A bench centrifuge's motor hangs under the bowl on three posts. Between each post and the motor's plate goes one of these.

Heights are from the plate's underside, on the post's axis. The post measures 5.8 mm across at its lower end, at −7.5 mm, and 6.1 mm at the bowl's underside, at +5.3 mm. A 12 mm washer closes the lower end. The plate is 1.5 mm steel with a 14.4 mm hole. Below it, the motor's side passes 10.1 mm from the axis.

Motor, plate and loaded rotor weigh 0.15 kg. At 4000 rpm (419 rad/s) one unpaired tube pulls 19 N, round and round. Only about 10 N may reach the case; the whole machine weighs 11 N.

A hand may press on the rotor with 50 N; the rotor meets a fixed cover after 3 mm.

Rooms are at 4 to 40 °C. Quantity: 60,000 a year.

To pass 10 N of 19 N, the drive must run well above its critical speed. With 245 rad/s, 1 / ((419/245)² − 1) = 0.52 comes through. That takes 0.15 × 245² = 9000 N/m, or 3 N/mm for each of the three.

The shape is therefore a thin bell: a 1.2 mm wall, joined at its foot to a sleeve on the post and open at the top. The sleeve fills the post's 12.8 mm between bowl and washer. Around it are 2 mm of free room, where the unpaired tube swings the drive by 19 / (0.15 × (419² − 245²)) = 1.1 mm.

The bell's foot hangs 1.9 mm above the washer. A leaning hand brings it down there, and from then on it stiffens.

A 1.5 mm groove between two lips holds the plate. Natural rubber of 45 Shore A is soft enough for this, and lets a lip squeeze through the plate's hole. The stiffness is an estimate, to be tested.

The part in build123d (millimetres):

```python
"""Isolator. A thin bell of 45 Shore A between a sleeve on the post and a grooved rim in the plate. It gives about 3 N/mm each way,
so the drive passes its critical speeds under 2500 rpm and then runs self-centred."""

from build123d import *

wall = 2.2
z_deck = 58.5
plate_t = 1.5
z_motor = 51
bell_r, bell_t, bell_h, post_drop = 7.2, 1.2, 5.6, 7.5  # isolator, and how far its post ends under the plate
boss_d = 5.8


def outline(*points):
    """A polygon; a third number rounds that corner."""
    with BuildSketch() as sketch:
        Polygon(*[p[:2] for p in points], align=None)
        for x, y, radius in (p for p in points if len(p) > 2 and p[2]):
            fillet(sketch.vertices().sort_by_distance((x, y, 0))[0], radius)
    return sketch.sketch


def turned(*points):
    """A solid of revolution about z from (radius, height) points."""
    with BuildPart() as part:
        with BuildSketch(Plane.XZ):
            add(outline(*points))
        revolve(axis=Axis.Z)
    return part.part


bore, sleeve, inner, lip = boss_d / 2, boss_d / 2 + 1.1, bell_r - bell_t, bell_r + bell_t
top, rim = z_deck - wall - z_motor, plate_t + bell_t

result = turned((bore, -post_drop), (sleeve, -post_drop), (sleeve, -bell_h, 0.4), (bell_r, -bell_h, 2), (bell_r, -bell_t), (lip, -bell_t, 0.5), (lip, 0), (bell_r, 0),
              (bell_r, plate_t), (lip, plate_t), (lip, rim, 0.5), (inner, rim), (inner, bell_t - bell_h, 0.8), (sleeve, bell_t - bell_h, 0.8), (sleeve, top), (bore, top))
```
